A narrow service door on a kiosk has a window, and this is its clear pane. Two doors per kiosk, left and right, make 240 panes a year; one pattern should serve both.

Datum: the door's hinged edge (x) and mid-height (y), on the inside face.
- Window opening: x 16 to 206, y ±330 mm.
- M3 studs at x 10.5 and 211.5, y ±85 and ±255. Strips 11 mm wide on these studs clamp the long edges.
- The door's folded rim takes up the first 4.5 mm from its edges.
- Lock nuts reach in to x 214 at y ±293.
- The pane goes in from inside, past an earth tab 7 mm high that reaches x 14. It sits at y +309 on one door and −309 on the other.

Temperature 10 to 30 °C. A hand may push on the middle with 100 N.

Acrylic, 4 mm thick and laser-cut, needs no edge grinding and does not shatter like glass. Taking a strip 190 mm wide across the 190 mm opening, a 100 N push gives 100 × 190 / 4 / (190 × 4² / 6) = 9 MPa, which acrylic stands well.

The pane measures 206 × 678 mm. It laps the opening by 9 mm, but by only 7 mm on the lock side, where its edge at x 213 just passes the lock nuts.

Round holes for the studs would leave thin bridges at the edge and crack when the pane grows. I cut open notches instead, 7 mm wide. They leave 2 mm above and below each stud, while the whole height grows 678 × 0.00007 × 20 = 0.95 mm.

Two further notches, 12 mm high and reaching x 15, let the pane pass the earth tab. One is at the top and one at the bottom, so the same pane fits both doors.

The part in CadQuery (millimetres):

```python
"""Door pane. z = 0 is the door's outer face, and z points outward: the inside face, on which the pane lies, is at z = -2."""

import math
import cadquery as cq

SKIN = 2
TAB_H = 12
DOOR_TAB_UP = 40
GLAZED_Y0, GLAZED_Y1, GLAZED_Z0, GLAZED_Z1 = -232, 32, 1197, 1895
DOOR_GAP = 3
PANE_T, PANE_MARGIN, PANE_STILE, PANE_LAP = 4, 16, 52, 9
PANE_STRIP_W = 11
PANE_STUD_PITCH = 170

width = GLAZED_Y1 - GLAZED_Y0 - 2 * DOOR_GAP
height = GLAZED_Z1 - GLAZED_Z0 - 2 * DOOR_GAP

PANE_STRIP_XS = (PANE_MARGIN - PANE_STRIP_W / 2, width - PANE_STILE + PANE_STRIP_W / 2)
PANE_STUD_YS = [(k - 1.5) * PANE_STUD_PITCH for k in range(4)]
PANE_STUDS = [(x, y) for x in PANE_STRIP_XS for y in PANE_STUD_YS]

edge = PANE_MARGIN - PANE_LAP
pane_x1 = width - PANE_STILE + PANE_LAP - 2
back = cq.Workplane("XY", origin=(0, 0, -SKIN - PANE_T))

pane = (
    back.center((edge + pane_x1) / 2, 0)
    .rect(pane_x1 - edge, height - 2 * edge)
    .extrude(PANE_T)
    .edges("|Z")
    .fillet(3)
)

# notches, in which the pane can expand
notches = (
    back.pushPoints([(x + math.copysign(3.75, x - width / 2), y) for x, y in PANE_STUDS])
    .rect(12.5, 7)
    .extrude(PANE_T)
    .edges("|Z")
    .fillet(2.5)
)

# passes the earth tab of either door
tab_y = height / 2 + DOOR_GAP - DOOR_TAB_UP
tab_notch_w = SKIN + TAB_H + 1
tab_notches = (
    back.pushPoints([(tab_notch_w / 2, -tab_y), (tab_notch_w / 2, tab_y)])
    .rect(tab_notch_w, 12)
    .extrude(PANE_T)
    .edges("|Z")
    .fillet(2)
)

result = pane.cut(notches).cut(tab_notches)
```
